- A hydraulic cylinder pulls on the underside of a welded box arm, through a 30 mm pin across the arm. Two of these pieces, one each side of the cylinder's eye, carry the pin.
- The arm's side plates are 6 mm thick, and their outer faces are 150 mm apart. Their holes are cut to suit.
- The eye is 35 mm wide, central, has its own bush, and needs 0.5 mm of air at each side.
- The pin is shared with other joints: from head to shims it spans 182 mm.
- The cylinder pulls at most 39 kN, half to each piece.
- Field use, with mud and washing. 80 a year.

A 6 mm side plate is a poor bearing for a pin, and it stands far from the eye. So each boss runs from 18 mm off the centre, beside the eye, out to 91 mm, where the shared pin's head or shims bear. That makes it 73 mm long, and it passes right through the side plate, to which it is welded.

Its inner end works as a cantilever: 19.4 kN × 54 mm = 1.05 kN m. A 50 mm outside diameter over a 30.3 mm bore keeps that to about 99 MPa, even without help from the pin.

The arm swings on the cylinder eye's own bush, so this bore needs no lining, only clearance for the pin. Thick-walled S355 tube is turned to size, with a 1 mm chamfer at each end of the bore to guide the pin.

CAD program (build123d, mm):

```python
"""Belly boss."""

import functools
import math
from build123d import *

PIN_HOLE = 30.3
BOSS_OD = 50
EYE_WIDTH = 35
CHEEK_GAP, CHEEK_T = 152, 15
PIVOT_GRIP = CHEEK_GAP + 2 * CHEEK_T
S355 = "structural steel S355"
BLUE = "#4f6b88 paint"


def listed(entry, tapped=(), studs=(), fine=None):
    """Puts a piece on the parts list under its function's name. tapped, studs: the diameters that are threads; fine: their pitch, if it isn't the usual one."""
    def mark(function):
        make = functools.cache(function)
        make.folder = function.__name__.removeprefix("make_")
        make.title, make.entry, make.tapped, make.studs = make.folder.replace("_", " ").capitalize(), entry, tapped, studs
        make.fine = fine
        return make
    return mark


def made(material, finish, tapped=()):
    return listed({"material": material, "finish": finish}, tapped)


def by_size(holes):
    return [(d, [h[:2] for h in holes if h[2] == d]) for d in sorted({h[2] for h in holes})]


def outline(points):
    with BuildSketch() as sketch:
        Polygon(*[p[:2] for p in points], align=None)
        for radius in sorted({p[2] for p in points if len(p) == 3}):
            corners = sketch.vertices()
            fillet([min(corners, key=lambda c: math.dist((c.X, c.Y), p[:2])) for p in points if p[2:] == (radius,)], radius)
    return sketch.sketch


def turned(profile, holes=()):
    """A round piece about z from its (radius, z) outline. holes: (x, y, diameter), right through."""
    section = outline(profile)
    with BuildPart() as part:
        with BuildSketch(Plane.XZ):
            add(section)
        revolve(axis=Axis.Z)
        for d, centres in by_size(holes):
            with Locations(*centres):
                Cylinder(d / 2, 2000, mode=Mode.SUBTRACT)
    return part.part


def ring(bore, outside, length, lead=0.0):
    a, b = bore / 2, outside / 2
    return turned([(a + lead, 0), (b, 0), (b, length), (a + lead, length), *([(a, length - lead), (a, lead)] if lead else [])])


@made(S355, BLUE)
def make_belly_boss():
    return ring(PIN_HOLE, BOSS_OD, (PIVOT_GRIP - EYE_WIDTH - 1) / 2, 1)


result = make_belly_boss()
```
